A square tube slides in and out of a robot's forearm, driven by a lead screw above it, and the screw's nut has to be bolted to the tube's rear end. This part goes inside the tube and gives the bolts something to hold. The tube is milled to 59 mm square outside; inside it is 50 mm square as extruded, with 3 mm corners. Two M6 screws come down through the nut's foot and the 4.5 mm top wall, 19 mm either side of centre and 10 mm from the tube's end, and reach 13.5 mm below that wall. The thrust, 1,550 N at most, acts 40 mm above the tube, and the nut's foot is 20 mm long. Forty a year are wanted.

The thrust tries to tip the nut over the edge of its short foot. That is 1,550 x 40 = 62 N m, and with the screws 10 mm from the edge each pulls 3.1 kN. Threads in a 4.5 mm wall would be poor for that. In this block the screws hold over 13.5 mm, more than twice their diameter.

I cut it by laser from 20 mm plate of 6061, then drill and tap it. The 20 mm length matches the foot, so the screws sit in its middle.

The section is 48.4 mm square with 3 mm corners. That leaves 0.8 mm at each side and 1.6 mm underneath when the screws draw it up, enough for an extrusion that isn't quite true. It bears flat on the top wall, so the wall is clamped and not bent.

The model, in CadQuery:

```python
"""Slide plug, drawn in its place in the forearm: the origin is on the elbow's axis and the front is toward -y.
The tube's centre line is at x = 0, z = -110, and its rear end at y = -445."""

import cadquery as cq

PITCH = {3: 0.5, 4: 0.7, 5: 0.8, 6: 1, 8: 1.25, 10: 1.5, 12: 1.75, 16: 2, 20: 2.5}
TAP_DRILL = {3: 2.5, 4: 3.3, 5: 4.2, 6: 5, 8: 6.8, 10: 8.5, 12: 10.2, 16: 14}
SLIDE_Z = -110
SLIDE_W = 59
SLIDE_WALL = 5
SLIDE_TAIL = -445
SLIDE_STOCK = 60

NUT_SEATS = [(x, SLIDE_TAIL - 10, SLIDE_Z + SLIDE_W / 2 + 12) for x in (-19, 19)]


def tapped_hole(d, grip, length):
    """The thread runs two pitches past the screw's tip, and the tap drill three more."""
    thread = round(length + 2 * PITCH[d] + 0.4)
    drilled, core = thread + 3 * PITCH[d], TAP_DRILL[d]
    return (
        cq.Workplane("XZ")
        .polyline([
            (0, -grip),
            (d / 2, -grip),
            (d / 2, -thread),
            (core / 2, -thread),
            (core / 2, -drilled),
            (0, -drilled - 0.3 * core),
        ])
        .close()
        .revolve(360, (0, 0), (0, 1))
    )


half = SLIDE_STOCK / 2 - SLIDE_WALL
part = (
    cq.Workplane("XZ", origin=(0, SLIDE_TAIL, SLIDE_Z))
    .center(0, 0.8)
    .rect(2 * (half - 0.8), 2 * half - 1.6)
    .extrude(20)
    .edges("|Y")
    .fillet(3)
)
for seat in NUT_SEATS:
    part = part.cut(tapped_hole(6, 16, 30).translate(seat))

result = part
```
